At the bottom of a twin-tube damper, a valve body controls the oil that the 12 mm rod displaces. Datum: the lower end of the pressure tube; positive is up.

- The tube is 27 mm inside and 30 mm outside, and rests on the body.
- Below lies the base cap's inner cone, sloping 35° from level and 30 mm across at −10.5 mm. The body stands in it and must find its centre there.
- Going down, oil leaves slowly through a fixed bleed, then past a pack of 18 mm shims on the lower face, and on to the reservoir outside the tube. Pressure reaches 120 bar.
- Coming back, it lifts a 25 mm check disc with a 16.5 mm window on the upper face, at 2 bar or less, with the rod moving at up to 1 m/s.
- An M8 bolt clamps the stack with 12 kN; below the shims it needs 8 mm of depth and a 16 mm washer.
- 50,000 a year, always in oil.

Two flow paths through one body mean two rings of ports. Four 2 mm holes on a 7 mm radius lead to the shims. Eight on a 10.5 mm radius lead to the check disc. At 1 m/s the rod draws 113 ml/s through those eight, or 113 / 25 = 4.5 m/s, which is gentle enough for refilling.

Ring galleries, 1 mm deep, spread the oil under the shims and the disc. The shims seat on a 0.75 mm land, and a notch 1.5 mm wide and 0.2 mm deep across it is the bleed.

The 27.04 mm spigot presses 5 mm into the tube. Below, a skirt with a 24 mm bore surrounds the shims and washers. Its coned foot centres in the cap, and four 5 mm slots let oil out to the reservoir.

I turn it, galleries included, from free-cutting 11SMnPb30 bar, then drill the ports and mill the slots.

CAD program (FreeCAD, mm):

```python
"""Base valve. Its foot centres in the cap's cone, and has slots that lead to the reservoir.

z = 0 is the lower face, where the shims seat, 5 mm below the lower end of the pressure tube; z points up.
"""

import FreeCAD as App
import Part
from FreeCAD import Vector
from math import cos, radians, tan

EDGE, PRESS = 0.5, 0.04  # usual chamfer; interference of the press fits
RING_D = 29
CAP_H = 20.5
CAP_T, CAP_NOSE_D, CAP_SLOPE, CAP_SADDLE = 4, 14, 35, 1.5
TUBE_L = 188
RIM_T = 1.5
BORE, INNER_D, INNER_L = 27, 30, 167
VALVE_T, VALVE_SPIGOT, VALVE_BORE = 10, 5, 8.1
FOOT_BORE, FOOT_LAND, FOOT_SLOTS, FOOT_SLOT_W, FOOT_SLOT_Z = 24, 1, 4, 5, -3
PORT_D, SHIM_PORTS, SHIM_PORT_R, CHECK_PORTS, CHECK_PORT_R = 2, 4, 7, 8, 10.5
GALLERY_W, GALLERY_H, SEAT_LAND, BLEED_W, BLEED_H = 2.5, 1, 0.75, 1.5, 0.2
SHIM_D = 18
GUIDE_L = 22
GUIDE_SPIGOT = 6
CLOSER_T = 3
CAP_X = RING_D / 2 - CAP_SADDLE
TUBE_X = CAP_X + CAP_H
CLOSER_X = TUBE_X + TUBE_L - RIM_T - CLOSER_T
GUIDE_X = CLOSER_X - GUIDE_L
INNER_X = GUIDE_X + GUIDE_SPIGOT - INNER_L
VALVE_X = INNER_X + VALVE_SPIGOT - VALVE_T
ORIGIN, Z_AXIS = Vector(0, 0, 0), Vector(0, 0, 1)


def plain_ring(d, bore, height):
    return Part.makeCylinder(d / 2, height).cut(Part.makeCylinder(bore / 2, height))


def valve_ports(thickness, shim_d):
    """What is cut from the body: the shims lie at z = 0, the check disc on the other face."""
    top, half = thickness - GALLERY_H, GALLERY_W / 2
    ports = []
    for count, r in ((SHIM_PORTS, SHIM_PORT_R), (CHECK_PORTS, CHECK_PORT_R)):
        hole = Part.makeCylinder(PORT_D / 2, thickness, Vector(r, 0, 0))
        ports += [hole.rotated(ORIGIN, Z_AXIS, (i + 0.5) * 360 / count) for i in range(count)]
        ports.append(plain_ring(2 * (r + half), 2 * (r - half), GALLERY_H).translated(Vector(0, 0, top)))
    ports.append(plain_ring(shim_d - 2 * SEAT_LAND, 2 * (SHIM_PORT_R - half), GALLERY_H))
    # bleed notch across the shims' seat
    x1, x2, y = shim_d / 2 - 1, shim_d / 2 + 1, BLEED_W / 2
    outline = Part.Wire([
        Part.LineSegment(Vector(x1, -y, 0), Vector(x2, -y, 0)).toShape(),
        Part.Arc(Vector(x2, -y, 0), Vector(x2 + y, 0, 0), Vector(x2, y, 0)).toShape(),
        Part.LineSegment(Vector(x2, y, 0), Vector(x1, y, 0)).toShape(),
        Part.Arc(Vector(x1, y, 0), Vector(x1 - y, 0, 0), Vector(x1, -y, 0)).toShape(),
    ])
    ports.append(Part.Face(outline).extrude(Vector(0, 0, BLEED_H)))
    return Part.makeCylinder(VALVE_BORE / 2, thickness).multiFuse(ports)


def foot_z(d):
    """The base cap's inner cone at that diameter, from the base valve's shim face."""
    slope = radians(CAP_SLOPE)
    return CAP_X + (d - CAP_NOSE_D) / 2 * tan(slope) + CAP_T / cos(slope) - VALVE_X


toe, spigot, step = FOOT_BORE + 2 * FOOT_LAND, (BORE + PRESS) / 2, VALVE_T - VALVE_SPIGOT
profile = [(0, 0), (FOOT_BORE / 2, 0), (FOOT_BORE / 2, foot_z(toe)), (toe / 2, foot_z(toe)), (INNER_D / 2, foot_z(INNER_D)),
           (INNER_D / 2, step), (spigot, step), (spigot, VALVE_T - EDGE), (spigot - EDGE, VALVE_T), (0, VALVE_T), (0, 0)]
valve = Part.Face(Part.makePolygon([Vector(x, 0, z) for x, z in profile])).revolve(ORIGIN, Z_AXIS, 360)

slot = Part.makeBox(INNER_D / 2, FOOT_SLOT_W, VALVE_T, Vector(INNER_D / 4, -FOOT_SLOT_W / 2, FOOT_SLOT_Z - VALVE_T))
for i in range(FOOT_SLOTS):
    valve = valve.cut(slot.rotated(ORIGIN, Z_AXIS, i * 360 / FOOT_SLOTS))

result = valve.cut(valve_ports(VALVE_T, SHIM_D)).removeSplitter()
Part.show(result)
```
